- Insulates one stator tooth of a servo motor from its coil, and holds the coil's two terminals. Twelve per motor, 120,000 a year.
- Datum: motor axis for radii, middle of the core for heights.
- Tooth: 7.7 wide, stack 35 ± 0.25 high, free from radius 26.6 to the yoke at 40.3. The bobbin goes on from the outside. The twelve wound teeth are then pushed together along the axis into the yoke, which is as high as their stack.
- Neighbouring teeth stand at 30°; leave 1.5 between coils.
- Coil: 47 turns of wire, 0.855 over the enamel, machine-wound before fitting.
- Terminals: two pins 1.2 x 6, at radius 40.6 and 4 either side of the tooth's centre line. They pass a 1.6 board whose underside lies 7.55 above the core's end. One layer of 0.8 wire is wrapped round each pin below the board.
- About 125 °C in service; 1,500 V test to the core; resin is moulded round it later.

Heat, voltage and wall thickness decide this part. Glass-filled flame-retardant PBT insulates and flows into walls of about 1 mm. At 120,000 pieces a year it is injection-moulded round its pins.

The tunnel is 7.9 x 35.8 at its outer end, so even a 35.25 stack passes. It opens by 0.24 toward the axis. That draft frees the mould's core, and the wider mouth goes onto the tooth first.

The cheeks are 1 thick and leave 11.55 between them, enough for 13 turns side by side (11.1). They widen with the slot, so outer layers can build up where there is room. The outer face ends at 40.15, which slides past the yoke with 0.15. Only the terminals' posts reach over the yoke, to 42.3 and 0.6 above its end, so the teeth go in with the terminals last.

Two posts rise 6.75 above the core's end, and one wire thickness then fills the space to the board. Each pin sits 3 deep and stands 3 out, through the board.

The model, in CadQuery:

```python
"""Bobbin."""

from math import cos, radians, tan
import cadquery as cq

BODY_DRAFT = 0.5  # degrees; the tunnel widens toward the axis so that the mould's core draws
TEETH = 12
SHEET = 0.5
SHEETS = 70
CORE_L = SHEET * SHEETS  # each pack is stacked to this height within 0.25, with a sheet more or less
HALF_SLOT = 180 / TEETH
TOOTH_W = 7.7
SHOE_R = 26.6
YOKE_R = 40.3
CHEEK, BARREL, BOBBIN_PLAY, BOBBIN_END_PLAY, COIL_GAP = 1, 1, 0.1, 0.4, 1.5
BOBBIN_R = YOKE_R - 0.15  # the wound teeth slide into the yoke with this play
PIN_D = 1.2
PIN_X = 4
PIN_R = 40.6
PIN_DEPTH = 3
PIN_POST_W, PIN_POST_H = 3.4, 6.75


def facing_up(y):
    """A workplane square to y: its own x is x, and its own y is -z."""
    return cq.Workplane(cq.Plane(origin=(0, y, 0), xDir=(1, 0, 0), normal=(0, 1, 0)))


def rounded_rect(width, length, radius):
    return cq.Sketch().rect(width, length).vertices().fillet(radius).reset()


TUNNEL_W, TUNNEL_L = TOOTH_W + 2 * BOBBIN_PLAY, CORE_L + 2 * BOBBIN_END_PLAY
BARREL_W, BARREL_L = TUNNEL_W + 2 * BARREL, TUNNEL_L + 2 * BARREL
BARREL_R, WINDOW_R = 1.1, 0.3
PIN_TOP = CORE_L / 2 + PIN_POST_H


def winding_space(inner, outer):
    """What one tooth's winding may fill between two radii; the tooth points along +y, and z = 0 is the core's middle."""
    sections = []
    for radius in (inner, outer):
        build = radius * tan(radians(HALF_SLOT)) - COIL_GAP / 2 / cos(radians(HALF_SLOT)) - BARREL_W / 2
        section = rounded_rect(BARREL_W + 2 * build, BARREL_L + 2 * build, BARREL_R + build)
        sections.append(section.moved(cq.Location(cq.Vector(0, 0, radius - inner))))
    return facing_up(inner).placeSketch(*sections).loft(ruled=True)


def pin_posts(foot):
    depth = PIN_R - BOBBIN_R + CHEEK + PIN_POST_W / 2
    return (
        cq.Workplane("XY", origin=(0, BOBBIN_R - CHEEK + depth / 2, foot))
        .rarray(2 * PIN_X, 1, 2, 1)
        .rect(PIN_POST_W, depth)
        .extrude(PIN_TOP - foot)
    )


def barrel():
    return (
        facing_up(SHOE_R)
        .placeSketch(rounded_rect(BARREL_W, BARREL_L, BARREL_R))
        .extrude(BOBBIN_R - SHOE_R)
    )


def tunnel():
    mouth = 2 * (BOBBIN_R - SHOE_R) * tan(radians(BODY_DRAFT))
    return (
        facing_up(SHOE_R)
        .placeSketch(
            rounded_rect(TUNNEL_W + mouth, TUNNEL_L + mouth, WINDOW_R),
            rounded_rect(TUNNEL_W, TUNNEL_L, WINDOW_R).moved(cq.Location(cq.Vector(0, 0, BOBBIN_R - SHOE_R))),
        )
        .loft(ruled=True)
    )


def make_bobbin():
    return (
        barrel()
        .union(winding_space(SHOE_R, SHOE_R + CHEEK))
        .union(winding_space(BOBBIN_R - CHEEK, BOBBIN_R))
        .union(pin_posts(TUNNEL_L / 2 + 0.2))
        .cut(tunnel())
        .copyWorkplane(cq.Workplane("XY", origin=(0, PIN_R, PIN_TOP)))
        .rarray(2 * PIN_X, 1, 2, 1)
        .hole(PIN_D, PIN_DEPTH)
    )


result = make_bobbin()
```
